In a spring jaw for glass burettes, this lower lever of a pair turns 50 degrees on a 6.95 mm post and stands on the post's 12 mm shoulder, which lies in a well 18 mm across whose rim is 2 mm above the shoulder. From the pivot axis and that shoulder, it must carry a rubber sleeve (5 mm bore, 12.8 mm deep, pointing down) at 45.5 mm along and 23.8 mm out with its mouth 1.5 mm up, offer a finger tab about 63 mm away, and support the upper lever 7 mm up, centring that lever's spigot of 9.5 by 2 mm. It houses the lower part of a torsion spring (17.6 mm outside, 1.6 mm wire, leg 4.3 mm up and reaching 13.2 mm), takes its 535 N mm, and ends its swing open on a 4 mm pin 14.6 mm inboard and shut on the edge of the clamp's body, 46 mm along and 18 mm out; 60,000 are needed a year.

Sleeve post, tab, spring housing and stop all belong to one rigid lever, so it is die cast in A380, and only the bore is reamed, to 7 mm.

The hub is a shallow cup 22 mm across. Its 18.8 mm room clears the 17.6 mm coil, and an arbor in the middle carries the upper lever. A socket of 9.8 mm in the arbor takes the spigot. An 11 mm foot reaches down the well to the shoulder, so the hub's rim runs 0.3 mm clear of the well's edge.

A lug on the hub does two jobs. Its 2.1 mm slot holds the spring's leg, flared towards the coil to clear the leg's bend, and its flank meets the stop pin.

The stem is about 7.4 mm wide and 3.4 mm thick. Even the full 535 N mm bends it to only 535/(3.4 × 7.4²/6) = 17 MPa. The tab thickens to 7.3 mm for the finger.

CAD program (CadQuery, mm):

```python
"""Inner lever, the lower of the pair; the outer lever is the upper one.

X runs along and Y out from the pivot axis. Z = 0 is the upper lever's seat, 7 mm above the post's shoulder.
REAR, TIP_FRONT and SHOULDER are heights in the whole clamp; REAR is the height of Z = 0.
"""

from math import asin, cos, degrees, radians, sin, tan
import cadquery as cq

DRAFT, CORE_DRAFT, PIN_DRAFT = 1.5, 3, 1  # outside walls, pockets, posts and ribs
EDGE, ROOT_R = 0.5, 0.8  # outside edges, inside corners
REAR = 27
TIP_FRONT = 21.5
SHOULDER = 20
POST_D, POST_L = 5.6, 12.5  # posts under the sleeves
HUB_D, ARM_T, TAB_T, STEM_ANGLE = 22, 3.4, 7.3, 48
JAW_X, JAW_Y, JAW_D = 45.5, 23.8, 10.2
LEVER = [(6.1, -5.5, 0), (25.2, 16.2, 1.5), (51, 18.5, 5.3), (51, 29.6, 5.2), (43.4, 29.6, 1.8), (44, 47, 5),
         (54, 54.2, 0.8), (52.9, 55.8, 0.8), (40.2, 47, 9), (39.4, 25.2, 12), (22, 24, 1.2), (0.6, -0.5, 0)]  # x, y, corner radius
TAB_RAMP = (50.5, 55.5)  # along the stem
HUB_FRONT = -4.7
HUB_R = 1
LUG_ANGLE, LUG_REACH, LUG_ROOT, LUG_TIP = 69.5, 15.2, 3.7, 2.4  # angle from the stop pin; half widths
CUP_D = 18.8
ARBOR_D = 12.4
CUP_FLOOR = -3.5
BORE_D = 7
BORE_MOUTH = 7.6
FOOT_D = 11
SPIGOT_D, SPIGOT_L, SPIGOT_PLAY = 9.5, 2, 0.3  # centres the outer lever in the inner one while the pair is off its post
SLOT_W, SLOT_FLARE, SLOT_END = 2.1, 1.5, 13.8  # takes a leg of the spring
COIL_D = 16
LEG_R = 3.2
STEM = cq.Plane(
    origin=(0, 0, 0),
    xDir=(cos(radians(STEM_ANGLE)), sin(radians(STEM_ANGLE)), 0),
    normal=(sin(radians(STEM_ANGLE)), -cos(radians(STEM_ANGLE)), 0),
)
LUG_TURN = -90 - LUG_ANGLE
LEG_LEAD = degrees(asin(LEG_R / (COIL_D / 2 + LEG_R)))  # from a leg to the end of the coil
LEG_KNEE = (COIL_D / 2 + LEG_R) * cos(radians(LEG_LEAD))  # where a leg's straight begins


def outline(corners, plane="XY"):
    """A closed wire through corners (u, v, radius); the first corner is sharp."""
    points = [cq.Vector(u, v) for u, v, _ in corners]
    line = cq.Workplane(plane).moveTo(points[0].x, points[0].y)
    for i in range(1, len(corners)):
        corner, r = points[i], corners[i][2]
        if r == 0:
            line = line.lineTo(corner.x, corner.y)
            continue
        back = (points[i - 1] - corner).normalized()
        ahead = (points[(i + 1) % len(points)] - corner).normalized()
        half = back.getAngle(ahead) / 2
        start = corner + back * (r / tan(half))
        middle = corner + (back + ahead).normalized() * (r / sin(half) - r)
        end = corner + ahead * (r / tan(half))
        line = line.lineTo(start.x, start.y).threePointArc((middle.x, middle.y), (end.x, end.y))
    return line.close()


def peg(d, start, end, angle):
    """A round post or core pin, d across at its root."""
    length = abs(end - start)
    root, tip = d / 2, d / 2 - length * tan(radians(angle))
    low, high = (tip, root) if end < start else (root, tip)
    return cq.Workplane(obj=cq.Solid.makeCone(low, high, length, cq.Vector(0, 0, min(start, end))))


def sleeve_post(top):
    return peg(POST_D, top, top - POST_L, PIN_DRAFT).faces("<Z").edges().fillet(1)


def arm():
    """Stem, jaw post and finger tab."""
    side = [(-90, 0, 0), (150, 0, 0), (150, -TAB_T, 0), (TAB_RAMP[1], -TAB_T, 3), (TAB_RAMP[0], -ARM_T, 3), (-90, -ARM_T, 0)]
    return (
        outline(LEVER)
        .extrude(-TAB_T - 1, taper=PIN_DRAFT)
        .intersect(outline(side, STEM).extrude(150, both=True))
        .faces(">Z")
        .edges()
        .filter(lambda e: STEM.toLocalCoords(e.Center()).x > 1)
        .fillet(EDGE)
        .union(peg(JAW_D, -1, TIP_FRONT - REAR, DRAFT).translate((JAW_X, JAW_Y, 0)))
        .union(sleeve_post(TIP_FRONT - REAR).translate((JAW_X, JAW_Y, 0)))
    )


def hub_plan():
    """The round hub and its stop lug."""
    lug = [(CUP_D / 2 - 1, -LUG_ROOT, 0), (LUG_REACH, -LUG_TIP, HUB_R + 0.2), (LUG_REACH, LUG_TIP, HUB_R + 0.2), (CUP_D / 2 - 1, LUG_ROOT, 0)]
    return (
        cq.Sketch()
        .circle(HUB_D / 2)
        .face(outline(lug).val())
        .clean()
        .vertices("<X")
        .fillet(ROOT_R)
        .reset()
    )


def cup(bottom):
    """The spring's room round its arbor, and the flared slot for its leg."""
    inner, half = COIL_D / 2, SLOT_W / 2
    straight = [(inner, -half, 0), (SLOT_END, -half, 0.7), (SLOT_END, half, 0.7), (inner, half, 0)]
    # the flare's flanks run on past the knee and meet inside the slot
    apex = inner + (LEG_KNEE - inner) * (half + SLOT_FLARE) / SLOT_FLARE
    flare = [(inner, -half - SLOT_FLARE, 0), (apex, 0, 0), (inner, half + SLOT_FLARE, 0)]
    slot = (
        outline(straight)
        .extrude(bottom, taper=DRAFT)
        .union(outline(flare).extrude(bottom, taper=DRAFT))
        .rotate((0, 0, 0), (0, 0, 1), LUG_TURN)
    )
    return (
        peg(CUP_D, 0, bottom, CORE_DRAFT)
        .union(slot)
        .cut(peg(ARBOR_D, bottom, 0, DRAFT))
        .faces("<Z")
        .edges()
        .fillet(EDGE)
    )


mouth = SHOULDER - REAR

hub = (
    cq.Workplane("XY")
    .placeSketch(hub_plan())
    .extrude(HUB_FRONT, taper=DRAFT)
    .faces(">Z")
    .edges()
    .fillet(EDGE)
    .faces("<Z")
    .edges()
    .fillet(HUB_R)
    .rotate((0, 0, 0), (0, 0, 1), LUG_TURN)
)

casting = (
    hub.union(arm())
    .union(peg(FOOT_D, HUB_FRONT, mouth, DRAFT))
    .edges(cq.selectors.NearestToPointSelector((0, 0, HUB_FRONT)))
    .fillet(ROOT_R)
    .cut(cup(CUP_FLOOR))
    .cut(peg(SPIGOT_D + SPIGOT_PLAY, 0, -SPIGOT_L - SPIGOT_PLAY, CORE_DRAFT))
)

result = (
    casting.copyWorkplane(cq.Workplane(cq.Plane(origin=(0, 0, mouth), xDir=(1, 0, 0), normal=(0, 0, -1))))
    .pushPoints([(0, 0)])
    .cskHole(BORE_D, BORE_MOUTH, 90)
)
```
